An adjustable brake calms the swing of a prosthetic knee by pressing this piece against a turning axle.

- The axle is hardened, ground stainless steel, 9.97 mm across.
- The piece slides in a round guide of 8.2 mm. The guide's axis crosses the axle's axis and leans 20° from square to it, along the axle.
- The guide opens into the 12 mm bore round the axle. Distances from the axle's axis are measured along the guide.
- Disc springs, 8 mm outside, press on its back, which must lie 9.5 mm from the axle's axis. Their force is set between 0 and 357 N.
- It must not turn in the guide.
- Friction should be steady, dry, and kind to the axle, which also runs in plain bushes.
- The axle swings back and forth at every step.

Dry rubbing on a ground axle calls for a material that grips, keeps its shape and wears before the steel does. Phenolic laminate does that. The shoe is turned from rod to 8 mm, which slides in the 8.2 mm guide, and its cradle is then milled.

The cradle has the axle's own radius and is cut at the guide's 20° lean, so it lies along the axle instead of touching at one edge. It also keeps the shoe from turning, with no key or flat.

The shoe reaches from 4 to 9.5 mm from the axle's axis. Its front stands free in the bore round the axle, so nothing but the axle stops it as it wears. About 4.2 mm of material remains behind the middle of the cradle. At 357 N the pressure is about 9 MPa. The back is flat and as wide as the discs, and a 0.3 mm chamfer eases the front edge into the guide.

CAD program (OpenSCAD, mm):

```openscad
// Friction liner. The brake's shoe; its origin lies on the axle's axis.

$fn = 96;

LEAD_IN = 0.3;
AXLE_PLAY = 0.03;
FRONT_AXLE_D = 10;
BRAKE_SKEW = 20;
SHOE_D = 8;
SHOE_FROM = 4;
SHOE_TO = 9.5;

module shoe() {
    difference() {
        // round liner with a lead-in at its lower rim
        rotate_extrude()
            polygon([
                [0, SHOE_FROM],
                [SHOE_D / 2 - LEAD_IN, SHOE_FROM],
                [SHOE_D / 2, SHOE_FROM + LEAD_IN],
                [SHOE_D / 2, SHOE_TO],
                [0, SHOE_TO]
            ]);

        // hollow that bears on the axle
        rotate([90 - BRAKE_SKEW, 0, 0])
            cylinder(d = FRONT_AXLE_D - AXLE_PLAY, h = 3 * SHOE_D, center = true);
    }
}

shoe();
```
